- Purpose: the fixed nut of a C-clamp on a sheet metal brake.
- Datum: the screw's axis, and the middle of the frame's upper arm.
- Frame: steel plate 10 mm thick. The arm ends in a flat face 21 mm high, 11 mm from the axis, and the boss is joined to it there.
- Screw: stub trapezoidal thread, 12 mm outside diameter, 3 mm lead, 9.7 mm core. It is put in from above, tip first, and the tip is a 9 mm ball.
- A 21 mm swivel pad on the tip comes up against the boss's lower face when the clamp is wide open.
- Load: 5.6 kN along the axis. The screw must still turn by hand after joining and plating.
- Damp surroundings, greased thread.
- 4,000 needed each year.

Welding it to the frame is the simplest joint, so the boss is S235, turned from 22 mm bar that touches the arm's end face without further shaping. At 22 mm long it stands 0.5 mm past the arm above and below.

That length holds about seven turns of thread. They share 5.6 kN over roughly 220 mm², or 25 MPa. That is high for greased steel on steel, where 10 to 15 MPa is usual in steady running, but a clamp screw turns under load only at the end of tightening, by hand, and can bear it. The wall outside the thread is 4.75 mm.

The bore is 10.2 mm, so the 9 mm ball passes through and the screw can go in from above. The thread is cut before welding, when the boss is still easy to hold. Weld pull and zinc then take up some of the clearance, so I leave 0.35 mm of backlash. Chamfers of 0.5 mm at both ends of the bore lead the screw in.

CAD program (CadQuery, mm):

```python
"""Clamp boss. Origin on the screw's axis at the lower face, 11 mm below the middle of the arm; z points up."""

from math import radians, sin, tan
import cadquery as cq

PIVOT_Z = 60
ANGLE_T = 8
MILLED_OFF = 1.5  # from the steel angle of the brake's bed, which the clamp grips
LEG_T = ANGLE_T - MILLED_OFF
BAR_T = 12
ARM_H = 21
OPENING = 98
BOSS_D, BOSS_L = 22, 22  # the weld bead beside it is left off
ANVIL_Z = PIVOT_Z - LEG_T
BOSS_Z = ANVIL_Z + OPENING + (ARM_H - BOSS_L) / 2
LEAD = 3
FLANK = 15
GROOVE_TIP = 1.3  # leaves 0.35 of backlash for weld pull and zinc
NUT_BORE = 10.2
NUT_ROOT = 12.5
THREAD_END = 114
BALL_D = 9
CUP_FLOOR = 3.5
DRILL_POINT = 118
BALL_Z = CUP_FLOOR + BALL_D / 2 / sin(radians(DRILL_POINT / 2))
SCREW_Z = PIVOT_Z + BAR_T + BALL_Z
EDGE = 0.5


def thread_groove(root_d, open_d):
    """One turn of the trapezoidal groove, starting on +x at z = 0."""
    tip, mouth = GROOVE_TIP / 2, GROOVE_TIP / 2 + abs(open_d - root_d) / 2 * tan(radians(FLANK))
    path = cq.Wire.makeHelix(LEAD, LEAD, root_d / 2)
    return (
        cq.Workplane("XZ")
        .polyline([(root_d / 2, -tip), (open_d / 2, -mouth), (open_d / 2, mouth), (root_d / 2, tip)])
        .close()
        .sweep(path, isFrenet=True)
    )


boss = (
    cq.Workplane("XY")
    .circle(BOSS_D / 2)
    .circle(NUT_BORE / 2)
    .extrude(BOSS_L)
    .edges("%CIRCLE")
    .chamfer(EDGE)
)
groove = thread_groove(NUT_ROOT, NUT_BORE - EDGE)
first = (SCREW_Z - BOSS_Z + THREAD_END + LEAD / 2) % LEAD  # in step with the ridge of the tightened screw
for turn in range(-2, BOSS_L // LEAD + 1):
    boss = boss.cut(groove.translate((0, 0, first + turn * LEAD)))

result = boss
```
